Three timing belts run in a cast aluminium case at a robot's elbow. A window in the case's wall lets the fitter measure their tension, and in use it must be shut against dust and fingers.

Put the origin on the case's far edge, in line with the window's middle. The window's open edge is opposite, where the case meets a motor plate. The plate stands out past the wall there and closes that side. The window is 80 mm wide and goes 49 mm in from the plate. The wall round it is flat and 59 mm wide from the plate to the case's far edge. It has M5 threads 50 mm to each side of the centre, 29.5 mm from the plate.

Nothing presses on the part, but the forearm shakes and swings. It is opened about once a year. 1,000 needed yearly.

A small flat lid is enough, with a bead of sealant along one edge. It is 116 × 58 mm, so it laps the wall by 18 mm at each side, where the screws are, and by 9.5 mm along the window's closed edge. It stops 0.5 mm short of the motor plate and of the case's far edge, so it never jams against the plate or stands proud of the case. But the window is open right up to the plate, so the lid alone leaves a slot there, 0.5 mm wide and 80 mm long, that keeps fingers out but lets dust in. So the fitter fills it with a bead of silicone sealant once the lid is screwed on, running 5 mm past the window at each end, and cuts and renews the bead at each yearly check.

Two 5.5 mm holes take M5 screws, which is quick for a yearly check. With only two screws 100 mm apart the sheet itself must stay flat and quiet. I take 1.9 mm mild steel, which does so without folded edges.

It is laser-cut with 4 mm corners and painted like the arm.

The model, in CadQuery, is of the lid alone, since the bead is laid on the robot:

```python
"""Belt cover. The origin lies on the case's far edge, in line with the window's middle. The motor plate is at y = -59, and z points out of the wall.
The gap of 0.5 between lid and plate is filled with silicone sealant at fitting."""

import cadquery as cq

CLEARANCE = {3: 3.4, 4: 4.5, 5: 5.5, 6: 6.6, 8: 9, 10: 11, 12: 13.5, 16: 18, 20: 22}
CASE_FRONT = -68
CASE_BACK = -127
WINDOW_L = 80
WINDOW_T = 1.9

WINDOW_HOLES = [(s * (WINDOW_L / 2 + 10), (CASE_BACK - CASE_FRONT) / 2) for s in (-1, 1)]

result = (
    cq.Workplane("XY", origin=(0, (CASE_BACK - CASE_FRONT) / 2, 0))
    .rect(WINDOW_L + 2 * 18, CASE_FRONT - CASE_BACK - 2 * 0.5)
    .extrude(WINDOW_T)
    .edges("|Z")
    .fillet(4)
    .faces(">Z")
    .workplane(origin=(0, 0, 0))
    .pushPoints(WINDOW_HOLES)
    .hole(CLEARANCE[5])
)
```
